A restaurant robot carries its 9.2 kg battery flat on a steel deck. The battery slides in from behind until it meets fixed feet. This part then holds it forward against them. A steel strap over the battery's top, screwed to the deck, holds it down; the strap's middle is 84 mm ahead of the rear face.

Requirements, measured from the battery's rear face and the deck's top:
- Bear on the rear face, which is 260 mm wide and 210 mm high.
- Fasten from above into two M4 threads in the deck, 14 mm behind the face and 18 mm either side of the middle.
- The deck ends 30 mm behind the face.
- Take up 3 mm either way in the battery's length.
- Hold the battery's weight, 90 N, when the robot lies on its back.
- Come off with a hex key when the battery is changed.
- Indoors, dry. 600 a year.

The job is a small fence that can be pushed up to the battery and locked, so a simple angle does it. I cut it from 2 mm mild steel, bend it once with a 2 mm inside radius and zinc-plate it. It needs no tool of its own.

The foot is 24 mm long and stays on the deck. Its two holes are slots, 4.5 mm wide with 6 mm between their end centres, which gives the 3 mm of travel each way.

The upright is 60 mm wide and 20 mm high. If the battery leans on its top edge, 90 N × 18 mm bends a section of 60 × 2² / 6 = 40 mm³: about 40 MPa, far below yield. A taller fence would lengthen that lever; all it would gain is a lighter pull on the strap. The battery's middle is 105 mm up, so on its own the fence would let it tip over backward. The strap prevents that, with a pull of 90 N × 85 mm / 84 mm, about 91 N, and must be on whenever the robot is moved.

The model, in build123d:

```python
"""Battery stop. Pushes the battery forward against the frame's rear feet; the slots take up its length.
x forward, z up; the origin lies on the floor under the middle of the robot's drive axle, so the battery's rear face is at x = -200 and the deck's top at z = 116."""

from build123d import *

DECK_Z = 110
DECK_T = 6
BATTERY = (168, 260, 210)
STOP_W = 60
STOP_H = 20
STOP_SCREW = (14, 18)
THIN = 2
THIN_R = 2
HOOP_X = (104, 0)
FOOT = (64, 38, 6)
CLEAR = {3: 3.4, 4: 4.5, 5: 5.5, 6: 6.6, 8: 9, 10: 11}
SIDES = (1, -1)
UP = (0, 0, 1)
DECK_TOP = DECK_Z + DECK_T
BATTERY_X = HOOP_X[1] - FOOT[0] / 2 - BATTERY[0] / 2
BATTERY_REAR = BATTERY_X - BATTERY[0] / 2
STOP_HOLES = [(BATTERY_REAR - STOP_SCREW[0], s * STOP_SCREW[1]) for s in SIDES]


def rounded(points):
    """A face through corners (x, y) or (x, y, radius)."""
    clockwise = sum(p[0] * q[1] - p[1] * q[0] for p, q in zip(points, points[1:] + points[:1])) < 0
    face = Face(Wire.make_polygon([p[:2] for p in points[:: -1 if clockwise else 1]]))
    for p in points:
        if len(p) > 2:
            face = face.fillet_2d(p[2], [face.vertices().sort_by_distance((*p[:2], 0))[0]])
    return face


def folded(line, t, r):
    """The section of a bent strip that lies to the left of line, with the inside radius r."""
    ways = [(Vector(b) - Vector(a)).normalized() for a, b in zip(line, line[1:])]
    near, far = [], []
    for p, a, b in zip(line, [ways[0], *ways], [*ways, ways[-1]]):
        q = Vector(p) + Vector(UP).cross(a + b) * (t / (1 + a.dot(b)))
        turn = round(a.cross(b).Z, 6)
        near.append((*p, *([r + t * (turn > 0)] if turn else [])))
        far.append((q.X, q.Y, *([r + t * (turn < 0)] if turn else [])))
    return rounded(near + far[::-1])


with BuildPart() as stop:
    extrude(Plane.XZ * folded([(STOP_HOLES[0][0] - 10, DECK_TOP), (BATTERY_REAR, DECK_TOP), (BATTERY_REAR, DECK_TOP + STOP_H)], THIN, THIN_R), amount=STOP_W / 2, both=True)
    with BuildSketch(Plane.XY.offset(DECK_TOP)):
        with Locations(STOP_HOLES):
            SlotCenterToCenter(6, CLEAR[4])
    extrude(amount=THIN, mode=Mode.SUBTRACT)

result = stop.part
```
